The shaft of an 850 W servo motor, 20,000 a year. Depths count rearward from the mounting face.

- Output: 22 mm across, to -55 mm; key 8 x 7 x 36 centred at -35; M6 thread, 20 mm deep.
- Lip seal for a 25 mm shaft: -3.5 to 3.5.
- 6205 bearing: 6 to 21, held both ways. 6204 bearing: 118 to 132, floating.
- Rotor core, 32 mm bore, with a 3.9 mm tab: 28 to 68, with a 2 mm ring at each end.
- Brake hub, 25 mm bore: 88 to 108, key 8 x 7 x 18, held both ways.
- Encoder hub: 1:10 taper, 9.4 mm at 137, narrowing to 153; M4 screw.

The load at the key is 686 N radial, with 196 N of thrust. Torque peaks at 13.5 Nm, and the brake can hold 18 Nm. Top speed is 3000 rpm. The front bearing has to pass over the seal's track without scoring it.

Stresses are low: at the relief groove under the front bearing's rear edge, 31.6 Nm on 24.4 mm give 22 MPa. C45 is ample, and its seal track can be hardened. I turn it from bar at both ends, mill the keyways, and grind seats and taper.

A 36 mm collar from 70 to 88 mm is the largest diameter. The core, with its rear ring, is pressed against its front and the brake hub rests on its rear, so parts go on from both ends. Circlips in 23.9 mm grooves hold the front bearing and the hub. The core's seat is knurled and stands 0.03 mm proud on the radius, which grips the sheets; its keyway is open in front for the tab.

The seal's track is ground to 24.8 mm, 0.2 mm under the bearing's seat, so the bearing slides over it freely. Relief grooves at the shoulders let wheel and bearing reach the corner.

The part in build123d (millimetres):

```python
"""Shaft."""

import math
from build123d import *

SHAFT_D, SHAFT_OUT, END_THREAD, END_THREAD_L = 22, 55, 6, 20
KEY_H = 7
KEY_SUNK = 4
KEY_L = 36
KEY_AT = -35
KEYWAY_W = 7.97
STACK_AT = 28
STACK_L = 40
CORE_BORE = 32
CORE_KEY_W = 4
CORE_KEY_FLOOR = 14.2
BALANCE_T = 2
FRONT_BEARING = (25, 52, 15, 33.6)
REAR_BEARING = (20, 47, 14, 28.6)
FRONT_BEARING_AT = 6
REAR_BEARING_AT = 118
SEAT_TIGHT = 0.01
SEAL_TRACK_D, SEAL_TRACK_END = 24.8, 3.8  # 0.2 under the journal, so that the bearing passes without scoring it
CLIP_GROOVE = 23.9
CLIP_SLOT = 1.3
SHOULDER_AT, SHAFT_COLLAR_D, RELIEF_W, RELIEF_DEEP, KNURL_RISE = -4.5, 36, 2, 0.3, 0.03
TAPER_AT, TAPER_END, TAPER_D, TAPER, TAPER_THREAD = 137, 153, 9.4, 0.1, 8.5
HUB_AT = 88
HUB_L = 20
HUB_KEY_L = 18
PITCH = {2: 0.4, 2.5: 0.45, 3: 0.5, 4: 0.7, 5: 0.8, 6: 1}
STACK_END = STACK_AT + STACK_L
FRONT_BEARING_END = FRONT_BEARING_AT + FRONT_BEARING[2]
COLLAR_AT = STACK_END + BALANCE_T


def taper(length, angle):
    return length * math.tan(math.radians(angle))


def taper_r(depth):
    """Radius of the encoder's 1:10 taper."""
    return (TAPER_D - TAPER * (depth - TAPER_AT)) / 2


def on_top(height, depth):
    """A plane that faces up, over the axis; its y points forward."""
    return Plane((0, height, depth), x_dir=(1, 0, 0), z_dir=(0, 1, 0))


def outline(points, plane=Plane.XY):
    """A sketch through (x, y) or (x, y, corner radius)."""
    with BuildSketch() as sketch:
        with BuildLine():
            Polyline(*[p[:2] for p in points], close=True)
        make_face()
        for x, y, radius in (p for p in points if len(p) == 3):
            fillet(sketch.vertices().sort_by_distance((x, y, 0))[0], radius)
    return plane * sketch.sketch


def half_section(points):
    """A sketch through (radius, z), to be revolved."""
    return outline(points, Plane.XZ)


def drill_depth(size, thread):
    return round(thread + 1.5 * PITCH[size] + 0.1, 1)


def tapped(size, thread):
    """A blind tapped hole that goes down from z = 0."""
    core, deep = (size - PITCH[size]) / 2, drill_depth(size, thread)
    with BuildPart() as hole:
        revolve(half_section([(0, 0), (size / 2, 0), (size / 2, -thread), (core, -thread), (core, -deep), (0, -deep - taper(core, 20))]), Axis.Z)
    return hole.part


HUB_SEAT_R = FRONT_BEARING[0] / 2
JOURNAL_R, REAR_JOURNAL_R = ((bearing[0] + SEAT_TIGHT) / 2 for bearing in (FRONT_BEARING, REAR_BEARING))
SHAFT_FRONT = [(SHAFT_D / 2 - 1, -SHAFT_OUT), (SHAFT_D / 2, 1 - SHAFT_OUT), (SHAFT_D / 2, SHOULDER_AT), (SEAL_TRACK_D / 2 - 0.2, SHOULDER_AT), (SEAL_TRACK_D / 2, SHOULDER_AT + 0.5),
               (SEAL_TRACK_D / 2, SEAL_TRACK_END), (JOURNAL_R, SEAL_TRACK_END + 0.4), (JOURNAL_R, FRONT_BEARING_END),
               (CORE_BORE / 2 - 0.5, FRONT_BEARING_END), (CORE_BORE / 2 + KNURL_RISE, FRONT_BEARING_END + 2), (CORE_BORE / 2 + KNURL_RISE, COLLAR_AT), (SHAFT_COLLAR_D / 2, COLLAR_AT)]
SHAFT_REAR = [(taper_r(TAPER_END) - 0.3, TAPER_END), (taper_r(TAPER_END - 0.3), TAPER_END - 0.3), (TAPER_D / 2, TAPER_AT), (REAR_JOURNAL_R - 1, TAPER_AT), (REAR_JOURNAL_R, TAPER_AT - 2),
              (REAR_JOURNAL_R, REAR_BEARING_AT), (HUB_SEAT_R - 0.3, REAR_BEARING_AT), (HUB_SEAT_R, REAR_BEARING_AT - 0.6), (HUB_SEAT_R, HUB_AT), (SHAFT_COLLAR_D / 2 - 0.5, HUB_AT), (SHAFT_COLLAR_D / 2, HUB_AT - 0.5)]
FRONT_GROOVES = [(CLIP_GROOVE / 2, FRONT_BEARING_AT - CLIP_SLOT, CLIP_SLOT), (JOURNAL_R - RELIEF_DEEP, FRONT_BEARING_END - RELIEF_W, RELIEF_W), (CORE_BORE / 2 - RELIEF_DEEP, COLLAR_AT - 1, 1)]
REAR_GROOVES = [(REAR_JOURNAL_R - RELIEF_DEEP, REAR_BEARING_AT, RELIEF_W), (CLIP_GROOVE / 2, HUB_AT + HUB_L, CLIP_SLOT), (HUB_SEAT_R - RELIEF_DEEP, HUB_AT, 1)]
KEYWAYS = [(SHAFT_D / 2 - KEY_SUNK, KEY_AT, KEY_L), (HUB_SEAT_R - KEY_SUNK, HUB_AT + HUB_L / 2, HUB_KEY_L)]
CORE_KEYWAY = (FRONT_BEARING_END - CORE_KEY_W / 2, COLLAR_AT - CORE_KEY_W / 2 - 0.2)  # open to the front, for the packs' tab

with BuildPart() as shaft:
    revolve(half_section([(0, -SHAFT_OUT), *SHAFT_FRONT, *SHAFT_REAR[::-1], (0, TAPER_END)]), Axis.Z)
    for floor, depth, width in FRONT_GROOVES + REAR_GROOVES:
        with BuildSketch(Plane.XY.offset(depth)):
            Circle(floor + 1)
            Circle(floor, mode=Mode.SUBTRACT)
        extrude(amount=width, mode=Mode.SUBTRACT)
    for floor, depth, length in KEYWAYS:
        with BuildSketch(on_top(floor, depth)):
            SlotOverall(length, KEYWAY_W, rotation=90)
        extrude(amount=KEY_H, mode=Mode.SUBTRACT)
    with BuildSketch(on_top(CORE_KEY_FLOOR, sum(CORE_KEYWAY) / 2)):
        SlotCenterToCenter(CORE_KEYWAY[1] - CORE_KEYWAY[0], CORE_KEY_W, rotation=90)
    extrude(amount=CORE_KEY_W, mode=Mode.SUBTRACT)
    with Locations(Location((0, 0, -SHAFT_OUT), (180, 0, 0))):
        add(tapped(END_THREAD, END_THREAD_L), mode=Mode.SUBTRACT)
        Cone(END_THREAD / 2, END_THREAD / 2 + 0.75, 1.3, align=(Align.CENTER, Align.CENTER, Align.MAX), mode=Mode.SUBTRACT)  # 60 degree centre
    with Locations((0, 0, TAPER_END)):
        add(tapped(4, TAPER_THREAD), mode=Mode.SUBTRACT)
        Cone(2, 2.5, 0.87, align=(Align.CENTER, Align.CENTER, Align.MAX), mode=Mode.SUBTRACT)

result = shaft.part
```
